- A tractor's front bumper is bolted to the outside of two hollow fork legs. This part gives the bolts their hold inside a leg, a narrow welded box where a spanner hardly reaches.
- Datum: the wheel axle's centre, seen from the side.
- Bolts: four M12 x 35, 57 mm ahead of and behind the axle, 5 mm below and 100 mm above it. They first pass 8 mm of bumper and 8 mm of leg wall.
- A 50 mm hole in the leg wall, on the axle's centre, lets a socket reach the axle's M20 bolt. It must stay open.
- Inside the leg there are 179 mm from front to rear, and 69 mm of depth.
- Load: the machine pushing a tree with one corner, 21 kN rearward on one leg.
- Need: 20 a year.

Nuts are hard to hold inside so narrow a leg, and 8 mm of leg wall is a short thread for M12. So a thick plate with four tapped holes is welded to the wall's inside before the leg is closed.

It is 20 mm thick. After bumper and wall, 19 mm of each bolt are left, so the thread is used almost fully and no tip stands out. The push gives each bolt 21 / 4 = 5.2 kN across its axis.

The plate measures 160 x 170 mm. That leaves 9.5 mm to the leg's front and rear walls for the weld, and 23 mm or more of metal beyond the middle of each bolt hole. A 50 mm hole repeats the one in the wall, for the socket. Material is S355, laser cut, with 10 mm corners; the threads are masked for painting.

The part in FreeCAD (millimetres):

```python
"""Leg pad, for the threads of the bumper's bolts. Drawn in place in the right leg; the left leg takes the same part, turned half round.
X to the right, y forwards, z up; origin on the ground, 600 under the middle of the wheel axle."""

import FreeCAD as App
import Part
from FreeCAD import Vector

RIGHT = Vector(1, 0, 0)
FRONT_R = 600
FORK_T = 8
LEG_X = 470
LEG_PAD_T = 20
BUMPER_T = 8

BUMPER_BOLTS = [Vector(LEG_X + BUMPER_T, y, z) for y in (-57, 57) for z in (595, 700)]


def drill(places, d, depth, above=1):
    """Cutters along x, running past the work at both ends."""
    return [Part.makeCylinder(d / 2, depth + 2 * above, at - RIGHT * (depth + above), RIGHT) for at in places]


x = LEG_X - FORK_T
pad = Part.makeBox(LEG_PAD_T, 160, 170, Vector(x - LEG_PAD_T, -80, 555))
pad = pad.makeFillet(10, [e for e in pad.Edges if abs(e.Length - LEG_PAD_T) < 1e-6])
pad = pad.cut(drill(BUMPER_BOLTS, 12, BUMPER_T + FORK_T + LEG_PAD_T))
pad = pad.cut(drill([Vector(x, 0, FRONT_R)], 50, LEG_PAD_T))

result = pad
Part.show(result)
```
